- This is an upright of a light guard door. One stands on the hinge side and one on the closing side, and both should be the same part.
- Heights are from its lower end.
- Ends: a 20 mm corner cube at each, 755 mm apart face to face. Each has a 5.5 mm hole on its middle, through a 2 mm wall.
- Front: a 4 mm pane with 4.5 mm holes on the upright's middle line, at 14, 377.5 and 741 mm.
- Hinge side: two hinges on the pane, centred at 168 and 592 mm, each with three M4 screws 24 mm apart.
- Closing side: the back meets two stops, at 60 and 725 mm.
- Load: the door weighs 4.4 kg, with its middle 344 mm from the hinge line. It is moved by hand.
- Clean room, 20 to 25 °C.
- Quantity: 40 a year.

Two things are asked: a straight upright between two corner cubes, and fixing points at many heights that differ between the two sides. A slotted 20 x 20 mm extrusion in aluminium 6063-T6 gives both. It is sawn to 755 mm and anodised.

T-nuts slide in its 6 mm slots, so pane and hinge screws find a thread at any height with no cross holes. The section is the same on all four sides, so one part serves left and right, and the lands beside its rear slot meet the stops.

The only machining is at the ends. The 4.2 mm core is tapped M5, 14 mm deep. A 12 mm screw through the cube's 2 mm wall uses 10 mm of that.

Loads are small. The door's weight pulls at the upper hinge with 43 N x 344 / 424 = 35 N sideways, shared by three M4 screws.

CAD program (FreeCAD, mm):

```python
"""Door stile."""

import FreeCAD as App
import Part
from FreeCAD import Vector

SLOT_LIP = 2
DOOR_BAR = 20
DOOR_Z = (770, 1545)


def pad(w, h, z0, z1, r):
    box = Part.makeBox(w, h, z1 - z0, Vector(-w / 2, -h / 2, z0))
    corners = [e for e in box.Edges if abs(e.CenterOfMass.z - (z0 + z1) / 2) < 1e-6]
    return box.makeFillet(r, corners)


def boss(d, z0, z1):
    return Part.makeCylinder(d / 2, z1 - z0, Vector(0, 0, z0))


def prism(outline, z0, z1):
    points = [Vector(x, y, z0) for x, y in outline]
    face = Part.Face(Part.makePolygon(points + points[:1]))
    return face.extrude(Vector(0, 0, z1 - z0))


def slotted_profile(size, slot, room, deep, core, length):
    bar = pad(size, size, 0, length, r=size / 15)
    face = size / 2
    half = [
        (slot / 2, face),
        (slot / 2, face - SLOT_LIP),
        (room / 2, face - SLOT_LIP),
        (room / 2, face - deep + (room - slot) / 2),
        (slot / 2, face - deep),
    ]
    groove = prism(half + [(-x, y) for x, y in half[::-1]], 0, length)
    for angle in range(0, 360, 90):
        bar = bar.cut(groove.rotated(Vector(0, 0, 0), Vector(0, 0, 1), angle))
    return bar.cut(boss(core, 0, length))


def door_profile(length):
    bar = slotted_profile(DOOR_BAR, 6, 11, 5.8, 4.2, length)
    bar = bar.cut(boss(5, 0, 14))
    return bar.cut(boss(5, length - 14, length))


result = door_profile(DOOR_Z[1] - DOOR_Z[0] - DOOR_BAR)
Part.show(result)
```
